Design the link between shoulder and elbow of a welding robot, two parallel axes 670 mm apart, standing wholly to the right of the robot's middle plane. From that plane, the shoulder reducer's output face is 78 mm out (140 mm diameter, 12 M10 on 112 mm, 1,500 N m peak) and the elbow reducer's 72 mm out (100 mm, nine M8 on 78 mm, 460 N m peak), with 40 kg hanging beyond the elbow near the plane. The link must also stop the shoulder 3° beyond 70° back and 100° forward, against buffers 126 mm from its axis, and the elbow 3° beyond ±80°, against lugs at 107 and 90 mm radius; it leads two cables with 35.5 mm plugs from joint to joint, carries two outside guides for a laser fibre (two M5, 28 mm apart), and 1,200 are needed yearly. Each reducer has a dowel in its screw circle (8 mm at the shoulder, 6 mm at the elbow) and a grease outlet 28 or 24 mm from its axis, to be reached through the link. A 4 mm pin sets each joint's zero, each end holds a cable clamp (two M5, 44 mm apart), and the shoulder end takes an M5 earth screw.

The load hangs beside the link, so it twists as well as bends: 40 kg × 9.81 × 0.17 m is about 67 N m. Between the joints I therefore make it a closed box with 7 mm walls. It is sand cast in A356 and brought to T6, because its weight loads the shoulder.

At each end a pocket opens outward, so the reducer screws go in from the free side. The pocket floors are 28 and 22 mm thick, and washers spread the screw heads' pressure on the aluminium. Both joint faces look the same way and can be cut in one clamping.

Ways of 42 mm join the pockets to the hollow middle for the plugged cables. A 50 mm wide block stops the shoulder. Two webbed bosses, tied by a rib, have 20 mm bores for renewable elbow stop pins. Raised pads outside hold the fibre's guides.

CAD program (build123d, mm):

```python
"""Upper arm. The shoulder's axis 2 lies on y, and the elbow's axis 3 stands 670 up z. x is forward; y = 0 is the robot's middle plane, and the arm lies at negative y."""

import math
from bisect import bisect
from functools import cache
from itertools import accumulate
from types import SimpleNamespace as Sizes
from build123d import *

def top(x, y, z):
    return Plane((x, y, z), (1, 0, 0), (0, 0, 1))


def under(x, y, z):
    return Plane((x, y, z), (1, 0, 0), (0, 0, -1))


def left(x, y, z):
    return Plane((x, y, z), (1, 0, 0), (0, 1, 0))


def right(x, y, z):
    return Plane((x, y, z), (1, 0, 0), (0, -1, 0))


def back_of(plane, height=0):
    """The face at that height above the plane, looking the other way."""
    return Plane(plane.origin + plane.z_dir * height, plane.x_dir, -plane.z_dir)


def ring(plane, pcd, count, start=0):
    """The mouths of a circle of holes."""
    return [plane.location * Rot(0, 0, start + 360 * k / count) * Pos(pcd / 2, 0, 0) for k in range(count)]


def polar(radius, angle):
    return radius * math.cos(math.radians(angle)), radius * math.sin(math.radians(angle))


SHOULDER_OUT, SHOULDER_UP = 195, 445  # axis 2 from axis 1 and from the floor
ARM = 670  # axis 2 to axis 3
STOCK = 3  # left on the machined faces of sand castings
LEAD = 0.5  # lead-in chamfer of bores and spigots
TIGHT = 0.02
PITCH = {3: 0.5, 4: 0.7, 5: 0.8, 6: 1, 8: 1.25, 10: 1.5, 12: 1.75, 16: 2}
CLEAR = {3: 3.4, 4: 4.5, 5: 5.5, 6: 6.6, 8: 9, 10: 11, 16: 18}
WASHER = {4: (4.3, 9, 0.8), 5: (5.3, 10, 1), 8: (8.4, 16, 1.6), 10: (10.5, 20, 2)}  # ISO 7089, 300 HV, under the heads that hold an aluminium link
SLIP = 0.01
ZERO_PIN, ZERO_DEEP, ZERO_EAR = 4, 8, 14  # the pin that sets a joint's zero; the depth of its hole in the arm; the width of the ear round the elbow's
REAM_STOCK = 0.2
BIG_RV = Sizes(carrier=140, length=70, case=160, flange=(190, 16), seat=36, pcd=175, count=16, screw=8, out_pcd=112, out_count=12, out_start=15, out_screw=10,
               motor=90, hub=40, ratio=121, drain=28, drain_way=14, dowel=(8, 16))
SMALL_RV = Sizes(carrier=100, length=60, case=116, flange=(140, 13), seat=30, pcd=128, count=12, screw=6, out_pcd=78, out_count=9, out_start=0, out_screw=8,
                 motor=78, hub=34, ratio=126, drain=24, drain_way=12, dowel=(6, 12))
RV_RECESS = 4
RELIEF, RELIEF_DEEP, TOOLING = 30, 2, 9  # the cast hollow inside a carrier's screws is so much smaller than their circle; holes for the fixtures' studs
RV2 = left(SHOULDER_OUT, -78, SHOULDER_UP)
SADDLE = Sizes(bore=26, span=44, long=56, wide=14, thick=3, screw=5)
LINE_CLAMP = Sizes(span=28, long=42, high=32, wide=14, screw=5, thread=10, slide=1)  # for fibre and hoses; a guide's holes are wider by slide
STOP2_RADIUS, ARM_STOP = 128, (15, 50, 26, -84)  # the block on the upper arm: angle from the arm; wide, high; y of its face
SHOULDER_ZERO = Sizes(turret=under(SHOULDER_OUT, -86, SHOULDER_UP - 122), guide=20, arm=under(0, -86, -95.5))
TRUNK_WAY = 42  # for the two cables; the plug of one, 35.5 across its corners, passes beside the other cable
ARM_WALL, ARM_PARTING, ARM_INNER = 7, 135, 115
ARM_PLANE = Plane((0, 0, 0), (0, 0, 1), (0, -1, 0))
ARM_ROWS = [(x, -f, r, ARM_INNER + lift, out, (4, 6), ARM_PARTING) for x, f, r, lift, out in [
    (-100, 8, 8, 10, 150), (-97, 25, 25, 3, 163), (-87, 50, 50, 0, 178), (-65, 76, 76, 0, 195), (-35, 94, 94, 0, 210), (0, 100, 100, 0, 222), (60, 81, 108, 0, 234),
    (130, 51, 112, 0, 238),
    (250, 25, 114, 0, 229), (350, 16, 110, 0, 220), (450, 16, 100, 0, 209), (550, 27, 89, 0, 198), (600, 47, 83, 0, 192), (640, 69, 79, 0, 185),
    (670, 76, 76, 0, 178), (700, 70, 70, 0, 170), (725, 53, 53, 0, 161), (740, 30, 30, 3, 153), (746, 8, 8, 10, 146)]]
ARM_CREASE = [(75, 625), (20, 545), (-30, 450), (-72, 340), (-112, 200)]
RV3 = left(0, -72, 0)  # in the elbow's frame
LOWER = Sizes(rv=BIG_RV, z=0, face=RV2.origin.Y, boss=190, pocket=150, floor=-106, tip=(-28, 105, 28), bar=(-18, 86), shelf=-204, way=(-30, -206, 136), lid=140)
UPPER = Sizes(rv=SMALL_RV, z=ARM, face=RV3.origin.Y, boss=142, pocket=114, floor=-94, tip=(-28, 585, 26), bar=(-21, 603), shelf=-158, way=(-30, -166, 556), lid=104)
LID_PCD = 44
ARM_PADS = [Plane(right(x, y, z).location * Rot(0, 0, turn)) for x, y, z, turn in ((-48, -212, 505, -12), (-42, -242, 196, 15))]  # for the guides of fibre and hoses
ARM_RIVETS, RIVET = [left(x, -ARM_INNER, z) for x, z in ((6, 459), (-23, 452), (6, 287), (-27, 278))], (3, 4.5)  # blind, for drive rivets: diameter, deep
ELBOW_BUFFERS = [left(x, -88, z).location for x, z in ((12, 564), (-62, 605))]  # the rear one stands closer to the elbow's axis, so that the lug that meets it stays low
ELBOW_PIN = Sizes(shank=20, long=32, collar=2, neck=15, sleeve=24, out=24, puller=(8, 12))  # bears the drive's peak torque; in a crash its neck bends, and it is drawn and renewed
POST, POST_FOOT = 34, -ARM_PARTING  # the pins' bosses, and y of their ends inside the arm
POST_RIB = Sizes(long=64, wide=30, inward=9, face=-96)  # ties both to each other and to the arm's boss
POST_WEBS = [Plane(at * Rot(0, 0, math.degrees(math.atan2(at.position.Z - ARM, -at.position.X))) * Pos(14, 0, -4)) for at in ELBOW_BUFFERS]  # to the arm's boss
ARM_EARTH = Plane((-28, -133, 112), (0, 0, -1), (0, -1, 0))  # in the lower pocket
ELBOW_ZERO_AT, ELBOW_EAR = polar(81.5, -88), (-70, 20)  # the zero pin passes through the elbow's housing into an ear of the arm's boss: y of its face, long
ELBOW_ZERO = Sizes(elbow=left(ELBOW_ZERO_AT[0], -36, ELBOW_ZERO_AT[1]), guide=26, arm=left(ELBOW_ZERO_AT[0], ELBOW_EAR[0], ARM + ELBOW_ZERO_AT[1]))


def section(x, y0, y1, z0, z1, n, mid, slope):
    """The outline across x: y0 to y1 wide at height mid, z0 to z1 high; n is 2 for an ellipse and more for a fuller one. Both halves lean in by the draft."""
    y, half, edges = (y0 + y1) / 2, (y1 - y0) / 2, []
    for high, power in zip((z1 - mid, z0 - mid), n):
        lean = min(slope * abs(high), 0.6 * half)
        turns = [k * math.pi / 400 for k in range(401)]
        rise = [abs(math.sin(t)) ** (2 / power) if 0 < k < 400 else 0 for k, t in enumerate(turns)]
        fine = [Vector(x, y + (half - lean * r) * math.copysign(abs(math.cos(t)) ** (2 / power), math.cos(t)), mid + high * r) for t, r in zip(turns, rise)]
        run = [0, *accumulate((b - a).length for a, b in zip(fine, fine[1:]))]
        marks = [(bisect(run, s := run[-1] * k / 12) - 1, s) for k in range(1, 12)]
        points = [fine[0], *(fine[i] + (fine[i + 1] - fine[i]) * ((s - run[i]) / (run[i + 1] - run[i])) for i, s in marks), fine[-1]]
        ways = [Vector(0, -lean, way * high).normalized() * (run[-1] / 12) for way in (1, -1)]
        edges.append(Edge.make_spline(points, ways, parameters=list(range(13)), scale=False))
    return Wire(edges)


def even(rows, count):
    """Rows at even steps, on curves that pass through the given ones and never overshoot them."""
    flat = [(*r[:5], *(r[5] if isinstance(r[5], tuple) else (r[5], r[5])), r[6]) for r in rows]
    steps = [math.hypot(b[0] - a[0], max(abs(v - u) for u, v in zip(a[1:5], b[1:5]))) for a, b in zip(flat, flat[1:])]
    rates = [[(v - u) / h for u, v in zip(a, b)] for a, b, h in zip(flat, flat[1:], steps)]
    slopes = [rates[0], *([2 * p * q / (p + q) if p * q > 0 else 0 for p, q in zip(a, b)] for a, b in zip(rates, rates[1:])), rates[-1]]
    out = []
    for i in range(count):
        s, k = i * sum(steps) / (count - 1), 0
        while k < len(steps) - 1 and s > steps[k]:
            s, k = s - steps[k], k + 1
        t, h = s / steps[k], steps[k]
        r = [(1 + 2 * t) * (1 - t) ** 2 * a + t * (1 - t) ** 2 * h * p + t * t * (3 - 2 * t) * b + t * t * (t - 1) * h * q
             for a, b, p, q in zip(flat[k], flat[k + 1], slopes[k], slopes[k + 1])]
        out.append((*r[:5], (r[5], r[6]), r[7]))
    return out


def body(rows, at, wall=0, count=14, draft=2):
    """A smooth solid through rows (x, y0, y1, z0, z1, n, mid) in the plane's coordinates; with a wall, the room inside it."""
    if wall:
        near = [(rows[max(k - 1, 0)], rows[min(k + 1, len(rows) - 1)]) for k in range(len(rows))]
        rows = [(r[0], *(r[i] + wall * math.hypot(1, (b[i] - a[i]) / (b[0] - a[0])) * (1 if i % 2 else -1) for i in range(1, 5)), *r[5:])
                for r, (a, b) in zip(rows, near)]
    rows = even(rows, count)
    near = [(rows[max(k - 1, 0)], rows[min(k + 1, count - 1)]) for k in range(count)]
    steep = [min(math.hypot(1, max(abs(b[1] - a[1]), abs(b[2] - a[2])) / (b[0] - a[0])), 4) for a, b in near]
    return Solid.make_loft([at * section(*r, math.tan(math.radians(draft)) * s) for r, s in zip(rows, steep)])


def outline(points):
    """A face with corners (u, v), or (u, v, radius) where they are rounded."""
    with BuildSketch() as shape:
        Polygon(*[p[:2] for p in points], align=None)
        for u, v, radius in (p for p in points if len(p) > 2):
            fillet(shape.vertices().sort_by_distance((u, v, 0))[0], radius)
    return shape.sketch


def turned(points, plane=Plane.XY):
    """The outline (radius, height) revolved about the plane's normal."""
    with BuildPart() as part:
        revolve(Plane.XZ * outline(points), Axis.Z)
    return plane.location * part.part


def pad(plane, wide, high, radius, depth, draft=2):
    """A boss with round corners whose top lies in the plane, widening downward by its draft."""
    grow = depth * math.tan(math.radians(draft))
    with BuildPart() as part:
        for down, more in ((0, 0), (depth, grow)):
            with BuildSketch(plane.offset(-down)):
                RectangleRounded(wide + 2 * more, high + 2 * more, min(radius, wide / 2 - 0.5, high / 2 - 0.5) + more)
        loft()
    return part.part


def boss(plane, d, depth, draft=2, edge=1.5):
    """A round boss whose top lies in the plane."""
    return turned([(0, 0), (d / 2, 0, edge), (d / 2 + depth * math.tan(math.radians(draft)), -depth), (0, -depth)],
                  Plane(plane) if isinstance(plane, Location) else plane)


def rod(plane, d, low, high):
    """A cylinder on the plane's normal."""
    return Solid.make_cylinder(d / 2, high - low, (Plane(plane) if isinstance(plane, Location) else plane).offset(low))


def bore(plane, d, depth, above=STOCK + 1):
    """What a machined bore with a lead-in takes away below the plane."""
    return turned([(0, above), (d / 2 + LEAD, above), (d / 2 + LEAD, 0), (d / 2, -LEAD), (d / 2, -depth), (0, -depth)], plane)


def skim(plane, d, above=STOCK + 2):
    """What facing down to the plane takes away."""
    return rod(plane, d, 0, above)


def drilled(holes, d, depth, above=0):
    return [rod(hole, d, -depth, above) for hole in holes]


def tapped(holes, m, depth):
    """Blind threads, drilled three pitches deeper."""
    core, floor = (m - PITCH[m]) / 2, -depth - 3 * PITCH[m]
    shape = turned([(0, 1), (m / 2, 1), (m / 2, -depth), (core, -depth), (core, floor), (0, floor)])
    return [hole * shape for hole in holes]


def pointed(hole, d, depth):
    """A blind hole with the drill's point."""
    return turned([(0, 1), (d / 2, 1), (d / 2, -depth), (0, -depth - 0.3 * d)], hole)


def reamed(holes, d, depth):
    """Blind holes for dowels, drilled a little deeper."""
    return drilled(holes, d, depth) + drilled(holes, round(d - REAM_STOCK, 1), depth + 1)


def washer_wells(holes, m, sink, depth):
    """Clearance holes whose counterbores take a washer under the head."""
    return drilled(holes, WASHER[m][1] + 1, sink + WASHER[m][2], 1) + drilled(holes, CLEAR[m], depth)


def zero_hole(mouth, depth=ZERO_DEEP):
    return rod(mouth, ZERO_PIN + SLIP, -depth, 2)


def carrier_dowel(rv, plane):
    """In the link's seat, midway between two screws."""
    return ring(plane, rv.out_pcd, 1, rv.out_start - 180 / rv.out_count)


def carrier_drain(rv, plane):
    return ring(plane, 2 * rv.drain, 1, 90)


def carrier_fittings(rv, plane):
    """What a link's seat has for the carrier's dowel and its grease outlet."""
    return reamed(carrier_dowel(rv, plane), rv.dowel[0] - TIGHT, rv.dowel[1] / 2) + drilled(carrier_drain(rv, plane), rv.drain_way, 30)


def relief(face, rv):
    """The cast hollow in the middle of a carrier's seat."""
    return boss(back_of(face, -RELIEF_DEEP), rv.out_pcd - RELIEF, RELIEF_DEEP + RV_RECESS + STOCK + 1, 5, 2)


def cut(*tools):
    """Takes solids, or lists of them, from the part that is being built."""
    add([solid for tool in tools for solid in (tool if isinstance(tool, list) else [tool])], mode=Mode.SUBTRACT)


def saddle_holes(plane):
    return ring(plane, SADDLE.span, 2)


def line_holes(plane):
    return ring(plane, LINE_CLAMP.span, 2)


def pocket_shape(end, more=0):
    """The tear-shaped pocket at one end, in the plane right(0, y, 0)."""
    x, z, r = end.tip
    big, far = end.pocket / 2 + more, math.hypot(x, z - end.z)
    way, spread = math.degrees(math.atan2(z - end.z, x)), math.degrees(math.acos((big - r - more) / far))
    on_big, on_tip = (lambda a: Vector(polar(big, a)) + (0, end.z)), (lambda a: Vector(polar(r + more, a)) + (x, z))
    with BuildSketch() as shape:
        with BuildLine():
            ThreePointArc(on_big(way + spread), on_big(way + 180), on_big(way - spread))
            Line(on_big(way - spread), on_tip(way - spread))
            ThreePointArc(on_tip(way - spread), on_tip(way), on_tip(way + spread))
            Line(on_tip(way + spread), on_big(way + spread))
        make_face()
    return shape.sketch


def arm_floor(end):
    return right(0, end.floor, end.z)


def arm_shelf(end):
    return right(end.bar[0], end.shelf, end.bar[1])


def arm_holes(end):
    return ring(arm_floor(end), end.rv.out_pcd, end.rv.out_count, end.rv.out_start)


def arm_tooling():
    return ring(left(0, LOWER.face, 0), 30, 3, 60) + [left(0, UPPER.face, ARM).location]


def pad_holes():
    return [hole for at in ARM_PADS for hole in line_holes(at)]


@cache
def arm_skin():
    angle, wide, high, face = ARM_STOP
    x, z = polar(STOP2_RADIUS, 90 - angle)
    near, far = (Vector(at.position.X, POST_RIB.face, at.position.Z) for at in ELBOW_BUFFERS)
    with BuildPart() as panel:  # stands a little proud behind the crease
        with BuildSketch(right(0, -ARM_PARTING - 20, 0)):
            with BuildLine():
                Spline(*ARM_CREASE)
                Polyline(ARM_CREASE[-1], (-140, ARM_CREASE[-1][1]), (-140, 690), (ARM_CREASE[0][0], 690), ARM_CREASE[0])
            make_face()
        extrude(amount=100)
        add(body([(x, f + 5, r - 5, low + 5, out + 2.5, n, mid) for x, f, r, low, out, n, mid in ARM_ROWS[7:14]], ARM_PLANE), mode=Mode.INTERSECT)
    with BuildPart() as skin:
        add(body(ARM_ROWS, ARM_PLANE, count=44))
        add(panel.part)
        add([*[boss(left(0, end.face + RV_RECESS + STOCK, end.z), end.boss, end.face + RV_RECESS + STOCK + ARM_PARTING - 8, 1.5) for end in (LOWER, UPPER)],
             *[pad(at, 44, 14, 7, 24, 3) for at in ARM_PADS],
             pad(Plane(left(x, face, z).location * Rot(0, 0, angle)), wide, high, 6, face + ARM_PARTING + 0.5, 3),
             *[boss(at * Pos(0, 0, STOCK), POST, at.position.Y + STOCK + ARM_PARTING + 0.5, 3) for at in ELBOW_BUFFERS],
             *[pad(at, 28, 18, 4, at.origin.Y + ARM_PARTING - 1, 3) for at in POST_WEBS],
             pad(Plane(Plane((near + far) / 2, far - near, (0, 1, 0)).location * Pos(0, POST_RIB.inward)), POST_RIB.long, POST_RIB.wide, 3, POST_RIB.face + ARM_PARTING - 2, 3),
             pad(ELBOW_ZERO.arm.shift_origin(ELBOW_ZERO.arm.origin + (0, 0, 3.5)), ZERO_EAR, ELBOW_EAR[1], 3, ELBOW_EAR[0] + ARM_PARTING - 3)])
        for end in (LOWER, UPPER):
            cut(relief(left(0, end.face, end.z), end.rv), boss(right(0, end.face + STOCK, end.z), end.rv.carrier - 2 * STOCK, 8, 5))
    return skin.part


@cache
def arm_rooms():
    with BuildPart() as room:
        add(body(ARM_ROWS[6:13], ARM_PLANE, ARM_WALL))
        for end in (LOWER, UPPER):
            extrude(right(0, -60, 0) * pocket_shape(end, ARM_WALL), 200, mode=Mode.SUBTRACT)
            add(rod(top(*end.way), TRUNK_WAY, -24, 24))
        cut([pad(back_of(at, POST_FOOT - at.origin.Y), POST + 28, POST, POST / 2, 22, 3) for at in POST_WEBS])
    pockets = []
    for end in (LOWER, UPPER):
        with BuildPart() as pocket:
            extrude(right(0, -ARM_INNER - ARM_WALL - 3, 0) * pocket_shape(end), 150)
            add(turned([(0, 0), (end.pocket / 2 - 2, 0, 2), (end.pocket / 2 - 1, 60), (0, 60)], arm_floor(end)))
            cut(pad(arm_shelf(end), 150, SADDLE.wide, 1, 12, 0))  # the bar for the cable clamp
            if end is LOWER:
                cut(boss(ARM_EARTH.offset(2), 14, 14, 4, 0.5))
        pockets.append(pocket.part)
    return [room.part, *pockets]


@cache
def make_upper_arm():
    with BuildPart() as arm:
        add(arm_skin())
        for room in arm_rooms():
            cut(room)
        for end in (LOWER, UPPER):
            rv, rim, floor = end.rv, left(0, end.face + RV_RECESS, end.z), arm_floor(end)
            cut(skim(rim, end.boss + 6), bore(rim, rv.carrier, RV_RECESS), washer_wells(arm_holes(end), rv.out_screw, rv.out_screw + 1, 32),
                carrier_fittings(rv, left(0, end.face, end.z)), tapped(ring(floor, LID_PCD, 3), 4, 8),
                drilled(saddle_holes(arm_shelf(end)), SADDLE.screw, 13))
        cut(drilled(arm_tooling(), TOOLING, 32), drilled(ELBOW_BUFFERS, POST + 1, 0, STOCK + 1), drilled(ELBOW_BUFFERS, ELBOW_PIN.shank, ELBOW_PIN.long + 1),
            tapped(pad_holes(), LINE_CLAMP.screw, LINE_CLAMP.thread), [pointed(at, *RIVET) for at in ARM_RIVETS])
        cut(skim(ARM_EARTH, 18), tapped([ARM_EARTH.location], 5, 11), zero_hole(SHOULDER_ZERO.arm), zero_hole(ELBOW_ZERO.arm))
    return arm.part


result = make_upper_arm()
```
